One side of a telescope's rocker carries half of a 29 kg tube. All positions are from the altitude axis. The tube's rim, 277 mm in radius, rolls on two ball bearings (22 x 7 mm, on 8 x 20 mm pins) set 35 degrees each side of straight down, centred 7.5 mm behind the board's inner face. At each bearing a guide plate, 64 x 46 x 6 mm, must stand 3 mm proud; a notch in it carries the last 3.5 mm of the pin. Buffers on the rim land on a level top edge 213 mm below the axis, about 190 mm fore and aft. An 18 mm floor, its top 444 mm down, ends 200 mm behind the axis and runs 275 mm forward. Two 18 mm end walls, centred 254 mm ahead and 171 mm behind, rise 130 and 40 mm from it. Floor and wall ends enter this board by 8 mm, except the top 13 mm of each wall, a shoulder that stops at the board's face. Each bearing takes 87 N; a shove adds 115 N sideways. Dew; ten a year.

The bearings decide the thickness. Each needs a pocket 12 mm deep from the inner face, and its pin goes 7.5 mm further into an 8 mm hole. That makes 19.5 mm, so 22 mm birch plywood leaves a 2.5 mm skin; an 18 mm board would be pierced.

The board is 550 x 249 mm. Its top is cut to a 279 mm radius, 2 mm clear of the rim, and the bearings project through that edge to meet it. Under the cut 183 mm of wood remains, so 87 N a bearing is a light load.

Everything is routed from the inner face in one clamping. Housings 8 mm deep locate floor and end walls for gluing, with 0.2 mm of play on the walls. Recesses 3 mm deep hold the guide plates, leaving them 3 mm proud, with pilot holes for their screws. Inside corners keep the cutter's 4.5 mm radius. The top corners are rounded, 30 mm behind and 8 mm in front, and the board is painted.

The model, in FreeCAD:

```python
"""Far rocker side, inner face up. x runs to the rear and y up from the ground; the altitude axis is at x = 0, y = AXIS_Z."""

import FreeCAD as App
import Part
from FreeCAD import Vector

AXIS_Z = 528
MID = 18
THICK = 22
CORNER, PLAY = 4.5, 0.2  # routed inside corners; play of a glued housing
HOUSED, SHOULDER = 8, 13  # depth of a housing, and the shoulder that hides its end
PILOT = {3: 2, 3.5: 2.5, 4: 2.8}  # pilot holes for wood screws
WHEEL_T = 8
GROUND_Z = 2 * MID
WHEEL_Z = GROUND_Z + MID
ROLLER_BORE, ROLLER_D, ROLLER_W = 8, 22, 7  # ball bearing 608
PIN_L = 20
SLIDE_T = 4
FLOOR_Z = WHEEL_Z + WHEEL_T + SLIDE_T
FLOOR_TOP, ROCKER_TOP = FLOOR_Z + MID, 315
ROCKER_X = 275
FLOOR_REAR = 200
FRONT_WALL, REAR_WALL = (-263, 130), (162, 40)  # x and height
ROLLER_ANGLE = 35  # each side of straight down
CHEEK_W = 64
CHEEK_H = 46
CHEEK_SUNK = 3
CHEEK_BORE = 3.5
CHEEK_SCREW = (14, -19)
RIM_R = 275
STRIP_T = 2
RUN_R = RIM_R + STRIP_T


def holes(points, d, depth):
    """Holes down from the top face."""
    return [Part.makeCylinder(d / 2, depth, Vector(x, y, THICK - depth)) for x, y in points]


def pocket(x0, x1, y0, y1, depth):
    """A routed pocket, down from the top face."""
    box = Part.makeBox(x1 - x0, y1 - y0, depth, Vector(x0, y0, THICK - depth))
    upright = [e for e in box.Edges if abs(e.tangentAt(e.FirstParameter).z) > 0.9]
    return box.makeFillet(CORNER, upright)


CRADLE_R, ROLLER_R = RUN_R + 2, RUN_R + ROLLER_D / 2
CHEEK_TOP = ROLLER_R - CRADLE_R - 1

side = Part.makeBox(2 * ROCKER_X, ROCKER_TOP - FLOOR_Z, THICK, Vector(-ROCKER_X, FLOOR_Z, 0))
for x, radius in ((ROCKER_X, 30), (-ROCKER_X, 8)):
    middle = Vector(x, ROCKER_TOP, THICK / 2)
    corner = [e for e in side.Edges if (e.CenterOfMass - middle).Length < 0.001]
    side = side.makeFillet(radius, corner)
side = side.cut(Part.makeCylinder(CRADLE_R, THICK, Vector(0, AXIS_Z, 0)))

# housings for the floor and the end walls
side = side.cut(pocket(-ROCKER_X - 10, FLOOR_REAR + CORNER, FLOOR_Z - 10, FLOOR_TOP, HOUSED))
for x, height in (FRONT_WALL, REAR_WALL):
    top = FLOOR_TOP + height - SHOULDER + 2 * CORNER
    side = side.cut(pocket(x - PLAY / 2, x + MID + PLAY / 2, FLOOR_Z, top, HOUSED))

# seats for the cheeks, with their screws and rollers, drawn straight below the axis
roller_y = AXIS_Z - ROLLER_R
screws = [(s * CHEEK_SCREW[0], roller_y + CHEEK_SCREW[1]) for s in (-1, 1)]
seat = pocket(
    -CHEEK_W / 2 - PLAY,
    CHEEK_W / 2 + PLAY,
    roller_y + CHEEK_TOP - CHEEK_H - PLAY,
    roller_y + ROLLER_D,
    CHEEK_SUNK,
).multiFuse(
    holes(screws, PILOT[3.5], MID)
    + holes([(0, roller_y)], ROLLER_D + 5, CHEEK_SUNK + ROLLER_W + 2)
    + holes([(0, roller_y)], ROLLER_BORE, CHEEK_SUNK + PIN_L - CHEEK_BORE)
)
for a in (-ROLLER_ANGLE, ROLLER_ANGLE):
    side = side.cut(seat.rotated(Vector(0, AXIS_Z, 0), Vector(0, 0, 1), a))

result = side.removeSplitter()
Part.show(result)
```
